Design the front housing of a benchtop liquid instrument, 500 a year; any plastic must meet UL 94 V-0. Measure x from the centreline, z from the bench, y rearward from the front face. The base's deck is at z 43. A steel frame at y 24 takes M4 screws at x ±42, z 120, 240, 420; a rear shell, 230 wide, with its crown at z 517.5 and a hump behind the keypad up to z 520.1, joins at y 15 with M4 at x ±88, same heights. A 45 mm valve passes at z 282, inside a 90 x 60.5 mm oval trim. Racks at z 204 and 360, backs at y -3, take 2.9 mm screws at x ±56, ±9 high, and x ±66, 6.3 up. Ten 5 mm stems snap in at x ±102, from z 87 every 66.5; 10 x 3 magnets for a front cover sit at x ±101, z 68 and 440. From z 493.5, a keypad shows a 12.7 x 19 mm digit (-5.7, 7.8), keys of 11.4 x 7.8 mm (8.8, 13.5), (8.8, 1.8) and 9.4 x 7.6 mm (-19.5, -8.3), and 3 mm lamps (-33.3, 7.5), (-27.8, -1); its board, with its front at y -11.5, screws on at (20, 9), (-32, -7.5), (2, -12).

So many fixing points on one shaped wall call for injection moulding. PC-ABS V0 gives stiffness and the flame rating. The general wall is 3.5 mm, and draft lets the part leave its mould.

Ribs 2 mm thick link the boss rows; at 57% of the wall they stiffen it with little sink on the face. The bosses are 9.5 mm across and take melted-in M4 inserts, since the housing may be opened many times. Those for the rear shell run 2 mm past the joint and so locate it. All twelve are about 3.1 mm thick round their cores at the root, 90% of the wall where about 60% is the usual limit, so on a plain wall they could leave sink marks on the face. A groove 1 mm deep and 2 mm wide therefore runs round each boss in the back of the wall, and each core runs 1 mm into the wall, so that 2.5 mm is left under both. The largest circle that fits into the section at a boss's root is then about 3.5 mm, the wall's own thickness, where a plain wall with cores that stop short of it would give about 4.3. The ribs cross the grooves and reach down to their floor, since a rib that bridged a groove would be an undercut; at these crossings the largest ball that fits is about 3.6 mm.

At the top the wall curves forward into a hood, and an oval pod brings the keypad to about 21 mm ahead of the face. Plinths 3 mm high meet the racks. They are cored from behind, which leaves about 3.3 mm of plastic instead of a thick lump. Magnet pockets open to the rear and leave 1.8 mm in front, so the magnets don't show. A 1.5 mm recess takes the valve's trim.

The model, in FreeCAD:

```python
"""Tower panel."""

import math
import FreeCAD as App
import Part
from FreeCAD import Vector

FRONT, BACK = Vector(0, -1, 0), Vector(0, 1, 0)
DRAFT = 1
WALL = 3.5
SEAM_Y = 15
DECK_Z = 43
TOWER_R, TOWER_FOOT = 115, DECK_Z + 0.5
HOOD = [(SEAM_Y, TOWER_R, 509, 517.5, 20, 0), (7, 114.85, 507.8, 515, 18, 28), (-1, 114.7, 504, 507.5, 13, 48),
        (-8, 114.6, 498, 495.5, 7, 58), (-14, 114.5, 490.5, 481, 3, 63)]
COVE = [(0, 455), (-5, 474), (-15, 499)]
LEVELS = (120, 240, 420)  # ribs and bosses behind the panel
CHASSIS_BOSSES = [(x, z) for x in (-42, 42) for z in LEVELS]
SHELL_BOSSES = [(x, z) for x in (-88, 88) for z in LEVELS]
BOSS_D = 9.5
BOSS_PILOT = 2
BOSS_GROOVE, BOSS_FLOOR = 2, 2.5  # width of the groove round each boss, and the wall left under groove and core against sink marks
RIB_T, RIB_H = 2, 9  # the height counts from the root, inside the wall
PANEL_ROUND, ROOM_CORNER, COVE_BLEND = 1.5, 5, 20  # the panel's inside radii: between its walls, in its shoulders and at the cove's foot
MAGNETS = [(x, z) for x in (-101, 101) for z in (68, 440)]  # they hold the front cover
MAGNET_D = 10
MAGNET_Y = 1.8
HOLDERS = [(x, 87 + 66.5 * k) for x in (-102, 102) for k in range(5)]
HOLDER_STEM = 5
VALVE_Z = 282
OVAL_W = 90
OVAL_H = 60.5
OVAL_SINK = 1.5
VALVE_HOLE = 46.5
POD_Z, POD_Y, POD_A, POD_B, BEZEL_W = 493.5, -22, 57.6, 26, 3
SPACER_Y = -20.5
POD_BACK = -17.5
DIGIT_AT = (-5.7, 7.8)
WINDOW_W = 14.4
WINDOW_H = 19.6
ARROW_KEYS, ARROW_KEY = [(8.8, 13.5), (8.8, 1.8)], (11.4, 7.8)
MODE_KEYS, MODE_KEY = [(-19.5, -8.3)], (9.4, 7.6)
LAMPS, LAMP_HOLE = [(-33.3, 7.5), (-27.8, -1)], 3.2
DISPLAY_Y = POD_BACK + 6  # front of the display board
DISPLAY_SCREWS = [(20, 9), (-32, -7.5), (2, -12)]
RACKS = (VALVE_Z + 78, VALVE_Z - 78)
PLINTH_H = 3
PLINTH_X = 57.6
PLINTH = [(0.2, PLINTH_X + 1.2, 17, 55), (-1.2, PLINTH_X + 0.3, 13.4, 51), (-PLINTH_H, PLINTH_X, 11.6, 49)]  # y, x, width, height
RACK_SCREWS = [(x, z) for x in (-56, 56) for z in (-9, 9)]
ARM_X = 66
ARM_Z = 6.3
ARM_PAD = 7
ARM_SCREWS = [(x, rack + ARM_Z) for rack in RACKS for x in (-ARM_X, ARM_X)]
WEB_Y = 24


def polar(r, angle):
    return r * math.cos(math.radians(angle)), r * math.sin(math.radians(angle))


def facing_front(y, x=0, z=0):
    """An upright plane at y with its normal toward the viewer."""
    return App.Placement(Vector(x, y, z), App.Rotation(Vector(1, 0, 0), 90))


def oval(a, b, y, x=0, z=0):
    """An upright ellipse at y."""
    wire = Part.Wire([Part.Ellipse(Vector(0, 0, 0), a, b).toShape()])
    wire.Placement = facing_front(y, x, z)
    return wire


def slot(width, height, y, x, z):
    """An upright slot at y."""
    r = width / 2
    s = height / 2 - r
    wire = Part.Wire([
        Part.LineSegment(Vector(r, -s, 0), Vector(r, s, 0)).toShape(),
        Part.Arc(Vector(r, s, 0), Vector(0, s + r, 0), Vector(-r, s, 0)).toShape(),
        Part.LineSegment(Vector(-r, s, 0), Vector(-r, -s, 0)).toShape(),
        Part.Arc(Vector(-r, -s, 0), Vector(0, -s - r, 0), Vector(r, -s, 0)).toShape(),
    ])
    wire.Placement = facing_front(y, x, z)
    return wire


def rounding(circle, x, r, inside=True):
    """Start, middle and end of the round between the upright line at x and a circle's arc above it."""
    sign = 1 if inside else -1
    center = circle.Center
    reach = circle.Radius - sign * r
    rise = math.sqrt(reach ** 2 - (x - r - center.x) ** 2)
    middle = Vector(x - r, center.y + sign * rise, 0)
    toward = (middle - center) * (sign / reach)
    between = Vector(1, 0, 0) + toward
    between.normalize()
    return middle + Vector(r, 0, 0), middle + between * r, middle + toward * r


def gable(row, wall=0, foot=TOWER_FOOT):
    """The tower's outline at one row of HOOD, or the room's inside it."""
    y, half, side, top, corner, slope = row
    down, back = polar(wall, slope)
    foot += (SEAM_Y - y) * math.tan(math.radians(DRAFT))
    half, side, top = half - wall, side - down, top - down
    radius = max(corner - wall, ROOM_CORNER) if wall else corner
    crown = Vector(0, top, 0)
    circle = Part.Circle(Vector(half, side, 0), crown, Vector(-half, side, 0))
    right = rounding(circle, half, radius, top > side)
    left = [Vector(-p.x, p.y, 0) for p in right]
    edges = Part.makePolygon([left[0], Vector(-half, foot, 0), Vector(half, foot, 0), right[0]]).Edges
    edges.append(Part.Arc(*right).toShape())
    edges.append(Part.Arc(right[2], crown, left[2]).toShape())
    edges.append(Part.Arc(left[2], left[1], left[0]).toShape())
    wire = Part.Wire(edges)
    wire.Placement = facing_front(y + back)
    return wire


def before_panel(wall):
    """All that lies before the flat panel and the cove over it."""
    cove = [Vector(y + wall, z, 0) for y, z in COVE]
    low = start = cove[0]
    edges = []
    if wall:
        low, middle, start = rounding(Part.Circle(*cove), wall, COVE_BLEND)
        edges.append(Part.Arc(low, middle, start).toShape())
    edges.append(Part.Arc(start, cove[1], cove[2]).toShape())
    edges += Part.makePolygon([cove[2], Vector(-30, cove[2].y, 0), Vector(-30, 0, 0), Vector(wall, 0, 0), low]).Edges
    face = Part.Face(Part.Wire(edges))
    face.Placement = App.Placement(Vector(-TOWER_R - 5, 0, 0), App.Rotation(Vector(1, 1, 1), 120))
    return face.extrude(Vector(2 * (TOWER_R + 5), 0, 0))


def pod_oval(y, wall=0):
    """The keypad pod's outline at y."""
    grow = (y - POD_Y) * math.tan(math.radians(DRAFT)) - wall
    return oval(POD_A + grow, POD_B + grow, y, 0, POD_Z)


def panel_skin():
    pod = Part.makeLoft([pod_oval(SEAM_Y), pod_oval(POD_Y + 1.2), pod_oval(POD_Y + 0.3, 0.4), pod_oval(POD_Y, 1.2)], True, True)
    pod = pod.cut(Part.makeLoft([pod_oval(POD_Y - 0.5, BEZEL_W - 0.9), pod_oval(SPACER_Y, BEZEL_W)], True, True))
    skin = Part.makeLoft([gable(row) for row in HOOD], True, False, False, 8)
    skin = skin.cut(before_panel(0)).fuse(pod).removeSplitter()
    root = [e for e in skin.Edges
            if abs(e.CenterOfMass.x) < 1 and e.CenterOfMass.y < 0 and POD_Z - POD_B - 2 < e.CenterOfMass.z < POD_Z - 5]
    skin = skin.makeFillet(PANEL_ROUND, root)  # the pod's root on the cove
    pads = []
    for z in RACKS:
        for side in (-1, 1):
            pads.append(Part.makeLoft([slot(width, height, y, side * x, z) for y, x, width, height in PLINTH], True, True))
    for x, z in ARM_SCREWS:
        pads.append(Part.makeCone(ARM_PAD / 2 + 0.1, ARM_PAD / 2, PLINTH_H, Vector(x, 0, z), FRONT))
    skin = skin.fuse(pads).removeSplitter()
    recess = [oval(OVAL_W / 2 + grow, OVAL_H / 2 + grow, y, 0, VALVE_Z) for y, grow in ((-0.5, 1), (OVAL_SINK, 0.2))]
    return skin.cut(Part.makeLoft(recess, True, True))


def panel_room():
    rows = [(SEAM_Y + 0.5, *HOOD[0][1:]), *HOOD[1:]]
    pod = Part.makeLoft([pod_oval(SEAM_Y + 1, 3.2), pod_oval(POD_BACK, 3.2)], True, True)
    pod = pod.makeFillet(PANEL_ROUND, [e for e in pod.Edges if e.CenterOfMass.y < POD_BACK + 0.1])
    room = Part.makeLoft([gable(row, WALL, TOWER_FOOT + WALL) for row in rows], True, False, False, 8)
    room = room.cut(before_panel(WALL)).removeSplitter()
    front = [e for e in room.Edges if not isinstance(e.Curve, Part.Line) and e.BoundBox.YMax < WALL + 0.1]
    foot = [e for e in room.Edges if WALL + 1 < e.CenterOfMass.y < SEAM_Y and e.CenterOfMass.z < LEVELS[0]]
    room = room.makeFillet(PANEL_ROUND, front + foot)
    room = room.fuse(pod).removeSplitter()
    room = room.cut(Part.makeLoft([  # the wall follows the surround's recess
        oval(OVAL_W / 2 + 2, OVAL_H / 2 + 2, WALL + OVAL_SINK, 0, VALVE_Z),
        oval(OVAL_W / 2 + 5, OVAL_H / 2 + 5, WALL - 0.5, 0, VALVE_Z),
    ], True, True))
    hollows = []
    depth = WALL + 0.2
    less = 2 * depth * math.tan(math.radians(3 * DRAFT))
    for z in RACKS:  # behind the plinths
        for x in (-PLINTH_X, PLINTH_X):
            hollows.append(Part.makeLoft([slot(10, 46, WALL + 0.5, x, z),
                                          slot(10 - less, 46 - less, WALL + 0.5 - depth, x, z)], True, True))
    for x, z in MAGNETS:
        hollows.append(Part.makeCylinder(MAGNET_D / 2 + 0.1, WALL, Vector(x, MAGNET_Y, z), BACK))
    for x, z in CHASSIS_BOSSES + SHELL_BOSSES:  # the bosses fill the middle and leave a groove
        hollows.append(Part.makeCone(BOSS_D / 2 + 0.3 + BOSS_GROOVE, BOSS_D / 2 + 0.4 + BOSS_GROOVE, WALL,
                                     Vector(x, BOSS_FLOOR, z), BACK))
    return room.fuse(hollows).removeSplitter()


def rib(x, z, width, height, root, depth):
    """A drafted rib from its root backward, centred on x and z."""
    less = depth * math.tan(math.radians(DRAFT))
    a, b = width / 2, height / 2
    return Part.makeWedge(x - a, root, z - b, z - b + less, x - a + less,
                          x + a, root + depth, z + b, z + b - less, x + a - less)


def panel_fittings():
    """Ribs and bosses behind the panel."""
    root = BOSS_FLOOR - 0.5  # below the grooves' floor, so that no rib bridges a groove
    solids, holes = [], []
    for x, z in DISPLAY_SCREWS:
        at = Vector(x, DISPLAY_Y, POD_Z + z)
        solids.append(Part.makeCone(2.4, 2.6, DISPLAY_Y - POD_BACK + 0.5, at, FRONT))
        holes.append(Part.makeCylinder(0.85, DISPLAY_Y - POD_BACK, at, FRONT))
    for z in LEVELS:
        solids.append(rib(0, z, 2 * TOWER_R - WALL, RIB_T, root, RIB_H))
    for x, z in SHELL_BOSSES + CHASSIS_BOSSES:
        if z == LEVELS[0]:
            solids.append(rib(x, (TOWER_FOOT + 2 + LEVELS[-1]) / 2, RIB_T, LEVELS[-1] - TOWER_FOOT - 2, root, RIB_H - 1))
    for places, end in ((CHASSIS_BOSSES, WEB_Y), (SHELL_BOSSES, SEAM_Y + BOSS_PILOT)):
        for x, z in places:
            at = Vector(x, end, z)
            solids.append(Part.makeCone(BOSS_D / 2, BOSS_D / 2 + 0.3, end - root, at, FRONT))
            holes.append(Part.makeCylinder(2.5, 8, at, FRONT))  # for an M4 insert
            holes.append(Part.makeCone(2.3, 1.9, end - root, at, FRONT))  # the wall closes it at BOSS_FLOOR
    return solids[0].multiFuse(solids[1:]).removeSplitter().cut(holes)


def panel_openings():
    openings = [Part.makeCone(VALVE_HOLE / 2, VALVE_HOLE / 2 + 0.1, WALL + OVAL_SINK + 0.5, Vector(0, 0, VALVE_Z), BACK)]
    screws = [(x, rack + z) for rack in RACKS for x, z in RACK_SCREWS] + ARM_SCREWS
    for places, radius in ((HOLDERS, HOLDER_STEM / 2), (screws, 1.6)):
        for x, z in places:
            openings.append(Part.makeCylinder(radius, WALL + PLINTH_H + 1, Vector(x, WALL + 0.3, z), FRONT))
    start = POD_BACK + 0.3
    depth = POD_BACK - SPACER_Y + 0.6
    x, z = DIGIT_AT
    openings.append(Part.makeBox(WINDOW_W, depth, WINDOW_H,
                                 Vector(x - WINDOW_W / 2, start - depth, POD_Z + z - WINDOW_H / 2)))
    for places, (width, height) in ((ARROW_KEYS, ARROW_KEY), (MODE_KEYS, MODE_KEY)):
        for x, z in places:
            key = Part.Face(oval(width / 2 + 0.3, height / 2 + 0.3, start, x, POD_Z + z))
            openings.append(key.extrude(FRONT * depth))
    for x, z in LAMPS:
        openings.append(Part.makeCylinder(LAMP_HOLE / 2, depth, Vector(x, start, POD_Z + z), FRONT))
    return openings


part = panel_skin().cut(panel_room())
part = part.fuse(panel_fittings()).removeSplitter()
part = part.cut(panel_openings())

result = part
Part.show(result)
```
